When a robot's arm is folded to its home position, an inductive sensor must notice it. This target turns with the arm's aluminium lid and passes under the sensor.

- The sensor is fixed, looks down, and has a face 15 mm wide, centred 58 mm from the shoulder's axis and 7 mm above the lid. Its range is 8 mm on steel.
- The tray that holds the sensor passes 4 mm above the lid. Nothing may touch it.
- Two M3 threads in the lid lie on one radius, 51 and 65 mm from the axis.
- The target moves sideways under the sensor at up to 120°/s and carries no load.
- It works in clean room air and is wiped with isopropanol each month.
- 120 a year.

An inductive sensor responds best to plain steel, so the flag is laser-cut from DC01. Zinc plating keeps it from rusting in a cleanroom.

Its thickness of 3 mm is set from both sides. The top comes to 4 mm from the sensor, half of its range, while the aluminium lid beside it stays 7 mm away. Under the tray 1 mm is left, so a thicker flag would soon rub. A much thinner one could not take the countersunk M3 heads, which need 1.9 mm, and raised heads would use up the gap.

Along the radius the flag is 24 mm long. The two screws are 14 mm apart, and this leaves 1.6 mm of metal beyond each countersink. Across, it measures 14 mm, close to the width of the sensor's face. The corners are rounded by 2 mm.

CAD program (CadQuery, mm):

```python
"""Reach flag."""

import cadquery as cq

CLEARANCE = {3: 3.4, 4: 4.5, 5: 5.5, 6: 6.6, 8: 9}
REACH_HOME_R = 58
REACH_FLAG = (24, 14, 3)
REACH_FLAG_SCREWS = [(REACH_HOME_R - 7, 0), (REACH_HOME_R + 7, 0)]

length, width, thickness = REACH_FLAG
m = 3
flag = (
    cq.Workplane("XY")
    .center(REACH_HOME_R, 0)
    .rect(length, width)
    .extrude(thickness)
    .edges("|Z")
    .fillet(2)
    .faces(">Z")
    .workplane(origin=(0, 0, 0))
    .pushPoints(REACH_FLAG_SCREWS)
    .cskHole(CLEARANCE[m], 2 * 1.12 * m, 90)
)

result = flag
```
